This shaft carries the three-roller rotor of a peristaltic pump head, which the user pulls off its drive for cleaning. z runs forward from the case's front wall.

- Drive: an acetal insert with a pocket 12 × 4.05 mm, from z = 4.6 to 11.5. It must slide 0.7 mm each way along the pocket. Torque peaks at 1.3 N m, or 2.1 N m if the motor stalls.
- Ball bearings 10 × 19 × 5 mm at z = 15.5 to 20.5 and 46 to 51.
- Two roller plates, 3 mm thick with 12.00 mm bores, with their inner faces at z = 24 and 42.5. Between them the rollers pass 7 mm from the axis.
- The tube presses from one fixed side with up to 120 N, at up to 350 rpm.
- A screwdriver through a 16 mm hole in front must be able to line up the drive. A plug closes the hole from z = 58.5.
- Liquids from a split tube may reach it.
- 2,000 a year.

Torque enters through a narrow pocket, so the rear end is a tang 4 mm thick on a 10 mm shaft, with 0.05 mm of play. It is the weakest section: taken as 4 × 9.2 mm, a stall gives 2100 / (0.253 × 9.2 × 4²) = 56 MPa. Stainless 303 carries that easily, resists most water-based liquids and turns well. Tang and slot are milled afterwards.

The tube's load keeps its direction while the shaft turns, so loose inner rings would creep. Their seats are 10.005 mm, a light press fit.

The plates press onto knurled seats of 12.03 mm. Between them the shaft is 13.4 mm thick. That gives each plate a 0.7 mm shoulder, sets them 18.5 mm apart and still clears the rollers by 0.3 mm. The 12 mm seats run 0.5 mm past the plates, so the bearings' inner rings rest on them and the plates stay clear of the outer rings.

A slot 1.5 mm wide and 2.5 mm deep crosses the front end. It lies parallel to the tang and so shows its angle.

CAD program (build123d, mm):

```python
"""Rotor shaft."""

from math import radians, tan
from build123d import *

DRAFT = 0.5
SEAM = 24
ROLLER_L = 17.5
PLATE_T = 3
PRESS = 0.03
K5 = 0.005
ROLLER_Z = SEAM + 0.5
PLATES = (SEAM - PLATE_T, ROLLER_Z + ROLLER_L + 0.5)
SHAFT_D, SHAFT_SEAT, SHAFT_WAIST, TANG, TANG_Z, SHAFT_END, DRIVER_SLOT = 10, 12, 13.4, 4, (5, 13), 57, (1.5, 2.5)
SHOULDERS = (PLATES[0] - 0.5, PLATES[1] + PLATE_T + 0.5)
UP, DOWN = (Align.CENTER, Align.CENTER, Align.MIN), (Align.CENTER, Align.CENTER, Align.MAX)
CUT = Mode.SUBTRACT


def pins(spots, d, root, tip, mode=Mode.ADD, draft=DRAFT):
    """Round bosses or holes along z, d across at the root and narrower by the draft toward the tip."""
    high = abs(tip - root)
    with Locations(*[Location((x, y, root), (0 if tip > root else 180, 0, 0)) for x, y in spots]):
        if draft:
            Cone(d / 2, d / 2 - high * tan(radians(draft)), high, align=UP, mode=mode)
        else:
            Cylinder(d / 2, high, align=UP, mode=mode)


CENTRE = [(0, 0)]

with BuildPart() as shaft:
    pins(CENTRE, SHAFT_D + K5, TANG_Z[0], SHAFT_END, draft=0)
    chamfer(shaft.edges().filter_by(GeomType.CIRCLE), 0.5)
    pins(CENTRE, SHAFT_SEAT + PRESS, *SHOULDERS, draft=0)  # knurled under the plates
    pins(CENTRE, SHAFT_WAIST, SEAM, PLATES[1], draft=0)
    with Locations(*[(0, s * (TANG + SHAFT_D) / 2, TANG_Z[1]) for s in (-1, 1)]):
        Box(2 * SHAFT_D, SHAFT_D, TANG_Z[1], align=DOWN, mode=CUT)
    with Locations((0, 0, SHAFT_END)):  # takes a screwdriver, to line the tang up
        Box(2 * SHAFT_D, *DRIVER_SLOT, align=DOWN, mode=CUT)

result = shaft.part
```
